Design the removable panel that closes the back of a robot's chassis. The battery comes out behind it, so a technician takes it off now and then.

All positions are from the floor point under the middle of the drive axle. The chassis side walls have outer faces 140 mm to each side and end 155 mm behind the axle. Each wall has two M4 threads, 140 mm behind the axle, 114 and 160 mm up. Two round legs, 30 mm across, stand 196 mm behind and 90 mm to each side; the panel passes round them. Casters swivel below 90 mm. The body cover's lower edge is 175 mm up, and the panel must slide out backward under it.

Expect a 100 N kick in the middle. Dry rooms, ten a year.

The panel has to wrap two legs and end flat on the chassis walls. One strip of 2 mm 5052 does it with four 45 degree bends: a lap along each wall, a slanted corner, and a flat back whose outer face is 216 mm behind the axle. That leaves 3 mm behind the legs and about 4.5 mm at the slanted corners.

It stands from 102 to 172 mm above the floor, so it clears the casters by 12 mm and the cover's edge by 3 mm. The laps reach forward to 128 mm and overlap the walls by 27 mm, with two 4.5 mm holes in each.

For the kick I take the back as a free beam of 200 mm: 100 × 200 / 4 = 5 N m on 70 × 2² / 6 = 47 mm³, or 107 MPa. That is safe in 5052-H32. The shop folds from the laps inward, then powder coats it red.

The part in CadQuery (millimetres):

```python
"""Tail panel."""

import math
import cadquery as cq

CLEARANCE = {3: 3.4, 4: 4.5, 5: 5.5, 6: 6.6, 8: 9, 10: 11}  # ISO 273 medium
BEND_R = 4
HEM_Z = 175
TUB_Y = 140
END_X, END_Y, END_LAP_X, END_T = (200, 216), 100, 128, 2
END_Z, END_TOPS = 102, (222, HEM_Z - 3)  # the tail panel comes off under the hem

LAP_FIXINGS = [[(END_LAP_X + 12, END_Z + 12), (END_LAP_X + 12, top - 12)] for top in END_TOPS]


def mirrored(half):
    """An outline from its half at +y."""
    return half + [(x, -y) for x, y in reversed(half)]


def bent_block(face, lap, corner, radius, height):
    """The block inside one skin of the bent sheet, its bends rounded."""
    path = mirrored([(END_LAP_X, lap), (face - lap + corner, lap), (face, corner)])
    return (
        cq.Workplane("XY", origin=(0, 0, END_Z))
        .polyline(path)
        .close()
        .extrude(height)
        .edges("|Z and (not <X)")
        .fillet(radius)
    )


def end_panel(k):
    height = END_TOPS[k] - END_Z
    shift = END_T / 2 * math.tan(math.radians(22.5))  # of a 45 degree corner, from middle line to skin
    outer = bent_block(END_X[k], TUB_Y + END_T, END_Y + shift, BEND_R + END_T, height)
    inner = bent_block(END_X[k] - END_T, TUB_Y, END_Y - shift, BEND_R, height)
    holes = (
        cq.Workplane("XZ")
        .pushPoints(LAP_FIXINGS[k])
        .circle(CLEARANCE[4] / 2)
        .extrude(TUB_Y + 2 * END_T, both=True)
    )
    return outer.cut(inner).cut(holes)


result = end_panel(1)
```
